A small lug on the foot of a door's upright 12 mm hinge shaft has to stop the door at 100 degrees open. Take the shaft's axis as datum, x to the right and y ahead. The stop is a fixed screw head, 8.5 mm across and 5 mm high on the deck, centred at x -21.2, y 19.9. The bush's flange, 15 mm across, rises 1 mm above the deck. With the door shut, a block fills the space from x -5 to 11 behind y -32, and the lug must stay ahead of it. The door turns clockwise to open. Someone leaning on it brings 10 N m. The lug is welded to the shaft, left-hand doors need it too, and 6,000 are used a year.

The further out the lug meets the screw head, the lower the force, but the block behind the shut door limits its length. I put the round tip's centre 26 mm from the axis, with a radius of 5 mm. With the door shut, the tip passes about 2 mm ahead of the block.

The push acts about 25.6 mm from the axis, so 10 N m becomes 390 N on the head. At the edge of the shaft's eye, 390 N bends a section about 16 mm wide and 3 mm thick with roughly 60 MPa. Mild steel S235 takes that and welds well.

The shape is two round ends, 18 and 10 mm across, with straight flanks and a 12.2 mm hole. It is flat and symmetrical, so it needs only the laser and serves either hand. Its 3 mm fits between the flange and the top of the screw head. Zinc plating comes after welding.

The part in CadQuery (millimetres):

```python
"""Stop tail. Welded to the shaft's foot.

Drawn along +x from the shaft's axis, with its underside on z = 0. In the brief's place, with the door shut,
it points backward and 15 degrees to the left, and its underside is 2 mm above the deck.
"""

import math
import cadquery as cq

SHAFT_D = 12
LINKAGE_T = 3
TAIL = (9, 5, 26)


def polar(r, degrees, about=(0, 0)):
    return about[0] + r * math.cos(math.radians(degrees)), about[1] + r * math.sin(math.radians(degrees))


def eyes(r0, r1, apart):
    """Two round ends with straight flanks between them."""
    lean = math.degrees(math.acos((r0 - r1) / apart))
    return (
        cq.Workplane("XY")
        .moveTo(*polar(r0, -lean))
        .lineTo(*polar(r1, -lean, (apart, 0)))
        .threePointArc((apart + r1, 0), polar(r1, lean, (apart, 0)))
        .lineTo(*polar(r0, lean))
        .threePointArc((-r0, 0), polar(r0, -lean))
        .close()
    )


tail = eyes(*TAIL).moveTo(0, 0).circle((SHAFT_D + 0.2) / 2).extrude(LINKAGE_T)

result = tail
```
